- Sits between a coil spring and the locking sleeve of a carabiner. The spring lifts the sleeve through it, and the sleeve must turn 80° against it.
- All parts share one axis. Inside is the gate's 15.8 mm body, along which the ring slides 4.5 mm.
- Outside is the sleeve's 21 mm bore, which steps down to 19.4 mm; the ring bears on that step.
- Spring: 17.8 mm inside, 20.2 mm outside, up to 8.7 N.
- Only 71 N·mm is left to turn the sleeve home, so friction here must take little of it, even when the oil has gone.
- No more than 2 mm of axial room; rain and grit.
- 4,000 a year.

Friction decides the material. PTFE slides at about 0.1 dry, so 8.7 N at a 10 mm radius costs about 9 N·mm of the 71 available. Metal on metal at 0.3 would cost 26 N·mm.

The outside is 20.7 mm: free in the 21 mm bore, yet it laps the sleeve's step by 0.65 mm all round. That is about 41 mm² of contact, or 0.2 MPa, light for PTFE. The 16.3 mm bore leaves 0.25 mm a side on the gate.

A thickness of 1.5 mm stays within the room. The ring is a plain flat washer, turned, bored and parted from tube, with no tooling to pay for.

CAD program (OpenSCAD, mm):

```openscad
// Seat ring. A slippery thrust washer: it lifts the sleeve by the step in its bore, and lets it turn on the lift spring, oiled or dry.

$fn = 96;

ring_d = 20.7;
ring_bore = 16.3;
ring_t = 1.5;

linear_extrude(ring_t)
    difference() {
        circle(d = ring_d);
        circle(d = ring_bore);
    }
```
